The tail of a 145 mm propeller hub needs a streamlined end that clamps the propeller and holds the hub's rear bearings, in fresh water at up to 1,300 r/min. Going aft from the propeller hub's rear face, a sleeve 133.9 mm across ends at 48 mm with twelve M4 threads on a 62.5 mm radius; a fixed can 102.4 mm across runs through it and on to 75 mm, then narrows; a fixed 100 mm thrust disc occupies 102 to 107 mm, and a fixed 60 mm one begins at 144.6 mm. Between the discs the cone carries a bush 40 mm outside and 26 mm long, a 100 mm thrust washer 6 mm thick that runs on the front disc, and a 60 mm one 5 mm thick that faces the rear disc with 0.6 mm float, both kept from turning by 4 mm pins 25 mm off the axis. Thrust is 2,370 N ahead and 970 N astern; 100 a year.

Most of this is seats that must run true to the sleeve, so I turn it from 6061-T6, with the skirt and the bush seat in one chucking, and polish the outside.

A skirt bored to 134 mm slides over the sleeve, and its front edge bears on the propeller. The shoulder inside stays 0.3 mm off the sleeve, so the screws' whole pull clamps the propeller. Ahead thrust adds only 2,370/12, about 200 N a screw.

Behind the hollow for the front disc, a thick floor holds the 40 mm bush bore, and a 2 mm deep recess on each side centres a washer. Two pin holes run right through, so one pin serves both washers.

Outside, it tapers from 145 to 110 mm over 98 mm. The screws' 9 mm counterbores run out through that taper as open flutes, so a straight key reaches every head. A small second cut removes the feather edge where each flute closes.

CAD program (CadQuery, mm):

```python
"""Cone.

z = 0 is its tail, and z rises forward. The X_ stations rise forward too; the propeller hub's rear face is at X_HUB.
"""

import cadquery as cq

BODY_D = 145
SEAM = 0.3  # edge break where two outer pieces meet
DOWEL_D = 4
X_HUB = -135
X_TAPER = -178
X_TAIL = -276
TAIL_D = 110
FLUTES = 12
FLUTE_R = 62.5
FLUTE_D = 9
X_FLUTE = -195
LIP_CUT_D, LIP_CUT_R, X_LIP_CUT = 6, 65, -206  # cuts back the feather edge where a flute closes
HUB_BORE = 134
X_SLEEVE = -183
X_CONE_SHOULDER = X_SLEEVE - 0.3  # stands off the sleeve, so that the screws' whole pull clamps the propeller
X_CONE_FLOOR = -246
RUNNER_D = 100
REAR_BUSH_D = 40
WASHER_SINK = 2
WASHER_PIN_R = 25
TAIL_WASHER_D = 60


def z(station):
    return round(station - X_TAIL, 4)


def rims(*places):
    """Picks the circular edges at the given (diameter, station) places."""
    return lambda e: any(
        abs(e.radius() - d / 2) < 1e-3 and abs(e.Center().z - z(station)) < 1e-3 for d, station in places
    )


# hollow, with the seats of the rear bush and both thrust washers
CORNERS = [
    (TAIL_WASHER_D, X_TAIL),
    (TAIL_D, X_TAIL),
    (BODY_D, X_TAPER),
    (BODY_D, X_HUB),
    (HUB_BORE, X_HUB),
    (HUB_BORE, X_CONE_SHOULDER),
    (112, X_CONE_SHOULDER),
    (112, X_FLUTE - 30),
    (RUNNER_D + 6, X_CONE_FLOOR),
    (RUNNER_D, X_CONE_FLOOR),
    (RUNNER_D, X_CONE_FLOOR - WASHER_SINK),
    (REAR_BUSH_D, X_CONE_FLOOR - WASHER_SINK),
    (REAR_BUSH_D, X_TAIL + WASHER_SINK),
    (TAIL_WASHER_D, X_TAIL + WASHER_SINK),
]

cone = (
    cq.Workplane("XZ")
    .polyline([(d / 2, z(station)) for d, station in CORNERS])
    .close()
    .revolve(360, (0, 0, 0), (0, 1, 0))
)
cone = cone.edges("%CIRCLE").filter(rims((TAIL_D, X_TAIL), (RUNNER_D + 6, X_CONE_FLOOR))).fillet(2)
cone = (
    cone.edges("%CIRCLE")
    .filter(rims((TAIL_WASHER_D, X_TAIL), (BODY_D, X_HUB), (RUNNER_D, X_CONE_FLOOR)))
    .chamfer(SEAM)
)
cone = (
    cone.edges("%CIRCLE")
    .filter(rims((HUB_BORE, X_HUB), (112, X_CONE_SHOULDER), (REAR_BUSH_D, X_CONE_FLOOR - WASHER_SINK)))
    .chamfer(0.5)
)

flutes = cq.Workplane("XY").polarArray(FLUTE_R, 0, 360, FLUTES).circle(FLUTE_D / 2).extrude(z(X_FLUTE))
screw_holes = cq.Workplane("XY").polarArray(FLUTE_R, 0, 360, FLUTES).circle(4.5 / 2).extrude(z(X_CONE_SHOULDER))
lip_cuts = cq.Workplane("XY").polarArray(LIP_CUT_R, 0, 360, FLUTES).circle(LIP_CUT_D / 2).extrude(z(X_LIP_CUT))
washer_pins = cq.Workplane("XY").polarArray(WASHER_PIN_R, 0, 360, 2).circle(DOWEL_D / 2).extrude(z(X_HUB))

result = cone.cut(flutes).cut(screw_holes).cut(lip_cuts).cut(washer_pins)
```
